- Locks one chamber door while the opposite door is open.
- Datum: pivot axis; +y toward the locked door, +x toward its striker.
- Pivot: stainless, 7.92 mm diameter, with 3.15 mm between shoulder and clip.
- Striker: 3 mm stainless tongue at x 11 to 14, its eye from y 84 to 107. The door's seal is squeezed 2 mm and must stay shut.
- Release: a 3 mm stainless pin at x 11, y −12 holds the hook clear. It retreats to y −24 as the opposite door opens; the hook starts after 1 mm and is home after 6. Slamming takes the pin to y −8.
- Spring: 6.2 mm inside, pushing toward +y at x −16, y −12.
- Load: 200 N toward +y, none of it on the spring.
- Both doors pulled together: catch at 6.6 mm ajar. Doors must also shut past a closed hook.
- Room: x −26 to 21.5, y −40 to 106.
- No lubricant.
- 400 a year.

The spring may only swing this hook, so the tooth's shape has to hold the door. The pull acts 14 mm to one side of the pivot and 84.8 mm from it. A face undercut by less than 9.4° (14 / 84.8) would be pushed out of the eye; at 13° the pull draws it in.

The face stands 0.8 mm beyond the eye's end, so the tooth enters freely and the seal keeps 1.2 mm of squeeze. A second step, 6 mm further out, catches a door already ajar. The 45° back lets a closing door push the hook aside.

It is laser cut from 3 mm phosphor bronze, which runs dry on stainless without galling. The 8 mm bore is cut small and reamed, because play there grows 8.1 times at the tooth ((84.8 + 12) / 12).

The neck is 10.5 mm wide at its narrowest and sees about 45 MPa (200 x 10.75 / 55 + 200 / 31.5). Behind the pivot, a finger with a cam face follows the pin, and a 4 mm peg centres the spring.

The model, in OpenSCAD:

```openscad
/*
Hook. In its locking position. The tooth's root holds a shut door on its gasket, and its tip catches one that has begun
to open. Both faces are undercut against a pull, and the back is a lead-in.
Drawn half a turn about the pivot from the brief's datum: here -y points toward the locked door and -x toward its striker.
*/

$fn = 96;

GASKET_FITTED = 4;
BACK = GASKET_FITTED;
HOOK_T = 3;
STRIKER_T = 3;
TONGUE_X = 416.5;
EYE = [23, 46];
ROD_X = 418;
CRANK = 11;
POST_IN = 126;
SWING = 12;
BORE = 8;
LOCK_PLAY = 0.8;  // a locked door gives this much, and stays on its gasket
HOOK_REACH = POST_IN + BACK - EYE[1] + LOCK_PLAY;
TOOTH_X = [-8.5, -16, -20.5];  // throat, step and tip from the post
TOOTH_STEP = 6;
UNDERCUT = 13;
DRIVE_D = 3;
DRIVE_IN = 12;
DWELL = 1;   // stroke of the pin at which this hook starts to move
LOCKED = 6;  // and is home
OVERTRAVEL = 4;  // free stroke inward, for a slammed door
POST_X = ROD_X + CRANK;
HOOK_ARM = 16;
HOOK_SEAT = 12;
ROUNDING = 0.8;
eps = 0.01;

function opened(u, v) = [u * cos(SWING) + v * sin(SWING), v * cos(SWING) - u * sin(SWING)];

function face(u, back = 0) =
    [u, (TONGUE_X - STRIKER_T / 2 - POST_X - u) * tan(UNDERCUT) - HOOK_REACH - back];

throat = TOOTH_X[0];
step = TOOTH_X[1];
tip = TOOTH_X[2];
land = face(tip, TOOTH_STEP + 2);
nose = land[1] + tip - throat;
tooth = [face(throat), face(step), face(step, TOOTH_STEP), face(tip, TOOTH_STEP), land,
         [throat, nose], [-2, nose], [2, -HOOK_REACH]];
seat = [for (p = [[5.5, -8], [5.5, 0], [2, 0], [2, 6], [-2, 6], [-2, 0], [-26, 0]])
            opened(HOOK_ARM + p[0], HOOK_SEAT + p[1])];
finger = [[-CRANK, 26.5], [-15, 26.5], [-16, 12], [-7, -10]];
cam = [opened(-CRANK, DRIVE_IN - OVERTRAVEL), opened(1 - CRANK, DRIVE_IN - OVERTRAVEL),
       opened(6 - CRANK, 30), [-CRANK, 30],
       [-CRANK, DRIVE_IN + LOCKED], opened(-CRANK, DRIVE_IN + DWELL)];

// rounds the outer corners, then the inner ones
module rounded(r) {
    offset(r = -r) offset(delta = r)
        offset(r = r) offset(delta = -r)
            children();
}

module plan() {
    difference() {
        rounded(ROUNDING)
            polygon(concat(tooth, [[8, -10]], seat, finger));
        offset(r = DRIVE_D / 2)
            polygon(cam);
    }
}

module hook() {
    difference() {
        linear_extrude(height = HOOK_T)
            plan();
        translate([0, 0, -eps])
            cylinder(h = HOOK_T + 2 * eps, r = BORE / 2);
    }
}

hook();
```
